Low in each track unit, three posts hold the outer side plate off the inner one. Design one post for all places, 30 a year.

The plates' facing sides are 133 mm apart. The inner plate has an 11 mm hole for each post, the outer one a 6.6 mm hole. An M10 screw from the inner side can be tightened to 17.5 kN and reaches up to 23 mm past the plate.

The tightest place is 730 mm behind our datum, at the height of the wheel axles. A wheel of 52 mm radius, normally centred at 822 mm, slides forward to 797 when a track is changed, and must not touch the post.

In a bump the outer plate pushes the post's end sideways with 445 N. The joint at the inner plate must not open, or the screw will work loose. Expect mud and water.

The post is a cantilever: 445 N x 133 mm puts 59 Nm on its foot. What decides is whether the clamped face opens there.

With a diameter of 26 mm the face is 25 mm across inside its chamfer, round an 11 mm hole. It opens at 17.5 kN x 3.73 mm = 65 Nm. A 22 mm post would open at just under 59. The sliding wheel sets the upper limit: its rim comes to 745 mm, and the post ends at 743. So 26 mm it is, with a margin of a tenth on the joint.

Aluminium 6061 is enough, as the screw presses on the face with only 44 MPa. The bar is faced to 133 mm on the lathe and tapped M10, 27 mm deep, at the foot and M6, 16 mm deep, at the outer end. It is anodised.

The part in FreeCAD (millimetres):

```python
"""Low spacer."""

import math
import FreeCAD as App
import Part
from FreeCAD import Vector

PITCH = {3: 0.5, 4: 0.7, 5: 0.8, 6: 1, 8: 1.25, 10: 1.5, 12: 1.75}
CORE = {4: 3.3, 5: 4.2, 6: 5, 8: 6.8, 10: 8.5, 12: 10.2}
LEAD_IN = 0.5
SHEET = 2
INNER_T = 5
HALF = 280
INNER_OUT, OUTER_OUT = HALF - SHEET, 416
INNER_FACE = INNER_OUT + INNER_T
PLATE_GAP = OUTER_OUT - INNER_FACE
SPACER_TAP = 16
LOW_SPACER_D, LOW_SPACER_ENDS = 26, ((10, 27), (6, SPACER_TAP))  # each stands on the inner plate as a post, on an M10 bolt
UP = Vector(0, 0, 1)
DOWN = Vector(0, 0, -1)


def tan(angle):
    return math.tan(math.radians(angle))


def drill_depth(size, depth):
    return depth + math.ceil(3 * PITCH[size])


def blind_thread(size, depth, point, way):
    """The room of a tapped blind hole that opens at point toward way."""
    core, deep = CORE[size] / 2, drill_depth(size, depth)
    thread = Part.makeCylinder(size / 2, depth, point, -way)
    drill = Part.makeCylinder(core, deep, point, -way)
    tip = Part.makeCone(core, 0, core / tan(59), point - way * deep, -way)
    return thread.multiFuse([drill, tip]).removeSplitter()


def spacer(diameter, length, inner, outer):
    """z = 0 bears on the inner plate; inner and outer are the thread and depth at each end."""
    body = Part.makeCylinder(diameter / 2, length)
    rims = [e for e in body.Edges if isinstance(e.Curve, Part.Circle)]
    body = body.makeChamfer(LEAD_IN, rims)
    body = body.cut(blind_thread(*inner, Vector(0, 0, 0), DOWN))
    return body.cut(blind_thread(*outer, Vector(0, 0, length), UP))


def make_low_spacer():
    return spacer(LOW_SPACER_D, PLATE_GAP, *LOW_SPACER_ENDS)


result = make_low_spacer()
Part.show(result)
```
